The body of a pipe robot rolls slowly round a fixed 40 mm spine on two thin bearings, 40 x 52 x 7, one in a 52 mm bore at each end. This piece closes such a bore, holds the bearing and carries a 40 x 47 x 4 shaft seal against standing sewage; from the body's end face, the bearing's outer side is 7 mm deep with a 0.5 mm shim ring on its outer race, and a fixed frame plate stands 5 mm outside. When the robot is lowered tail up, 12 kg hang on one cap, so count 240 N with snatch; we need 80 a year.

The cap has to locate in the bore, seal twice and press on one race, all about one axis: a turned part in 6061.

Its spigot is 51.94 mm across, a close fit in the 52 mm bore. A groove in it holds a 1.5 mm O-ring, squeezed by about 24%. The end carries a raised ring that meets the shim on the outer race with 0.1 mm of play; everything nearer the spine is set back 0.4 mm.

The shaft seal has a 47 mm seat, 4.2 mm deep, open toward the water. Behind it a web with a 41 mm hole stops the seal and clears the spine by 0.5 mm.

The flange is 68 mm across and 3 mm thick, which leaves 2 mm to the frame plate. That is why the four M3 screws are countersunk. They carry 60 N each at worst.

The part in build123d (millimetres):

```python
"""Body cap."""

import math
from collections import namedtuple
from build123d import *

END_PLAY = 0.1
CAP_SCREWS = [(x, z) for x in (-21.2, 21.2) for z in (-21.2, 21.2)]
BEARING_SHIM = (48.8, 51.8, 0.5)  # chosen at assembly to leave END_PLAY at each cap
X, Y, Z = Vector(1, 0, 0), Vector(0, 1, 0), Vector(0, 0, 1)
CLEARANCE = {2: 2.4, 2.5: 2.9, 3: 3.4, 4: 4.5, 5: 5.5, 6: 6.6}
CUT = Mode.SUBTRACT
Bore = namedtuple("Bore", "kind at way d depth lead pitch thread")
hole_table = []  # the holes of the piece that is being built


def at(x=0.0, y=0.0, z=0.0, way=Z, turn=0.0):
    """A place whose own Z points along way."""
    return Plane((x, y, z), x_dir=Y if abs(way.X) > 0.5 else X, z_dir=way).location * Rot(0, 0, turn)


def rounded(points):
    """The face inside corners (u, v) or (u, v, radius)."""
    edges, ends = [], []
    for before, p, after in zip([points[-1], *points], points, [*points[1:], points[0]]):
        corner, r = Vector(*p[:2]), p[2] if len(p) > 2 else 0
        a, b = ((Vector(*q[:2]) - corner).normalized() for q in (before, after))
        half = math.radians(a.get_angle(b)) / 2
        ends.append((corner + a * (r / math.tan(half)), corner + b * (r / math.tan(half))))
        if r:
            edges.append(Edge.make_three_point_arc(ends[-1][0], corner + (a + b).normalized() * (r / math.sin(half) - r), ends[-1][1]))
    edges += [Edge.make_line(p[1], q[0]) for p, q in zip(ends, [*ends[1:], ends[0]]) if (p[1] - q[0]).length > 1e-6]
    return Face(Wire(edges))


def turned(profile, places=(Location(),), mode=Mode.ADD):
    """Revolves a profile (r, z) about the Z of each place."""
    solid = Solid.revolve(Plane.XZ * rounded(profile), 360, Axis.Z)
    add([solid.moved(place) for place in places], mode=mode)


def hole(places, d, depth, kind="drill", lead=0.0, pitch=0.0, thread=0.0):
    """Holes that go in against the Z of each place; lead is the chamfer at the mouth."""
    r, core = d / 2, (d - pitch) / 2
    mouth = [(0, 0), (r + lead, 0), *([(r, -lead)] if lead else [])]
    foot = [(r, -thread), (core, -thread), (core, -depth)] if 0 < thread < depth else [(r, -depth)]
    turned([*mouth, *foot, (0, -depth)], places, CUT)
    hole_table.extend(Bore(kind, p.position, Plane(p).z_dir, d, depth, lead, pitch, thread or depth) for p in places)


def countersunk(places, m, depth, below=0.0):
    """For ISO 10642 screws whose heads lie so far below the face."""
    hole(places, CLEARANCE[m], depth, lead=(2.24 * m - CLEARANCE[m]) / 2 + below)


def o_ring_groove(r, z, cord, depth):
    """Profile points of a groove in an outer face of radius r, going up."""
    return [(r, z - 0.65 * cord), (r - depth, z - 0.65 * cord), (r - depth, z + 0.65 * cord), (r, z + 0.65 * cord)]


CAP_GROOVE_Z, CAP_END = -4.2, BEARING_SHIM[2] + END_PLAY - 7
BODY_CAP = [(23.5, 2.6), (23.9, 3), (33.5, 3), (34, 2.5), (34, 0), (25.97, 0), *reversed(o_ring_groove(25.97, CAP_GROOVE_Z, 1.5, 1.12)), (25.97, CAP_END + 0.4), (25.6, CAP_END), (24.3, CAP_END), (24.3, CAP_END + 0.4), (20.5, CAP_END + 0.4), (20.5, -1.2), (23.5, -1.2)]

with BuildPart() as cap:
    turned(BODY_CAP)
    countersunk([at(x, y, 3) for x, y in CAP_SCREWS], 3, 3)

result = cap.part
```
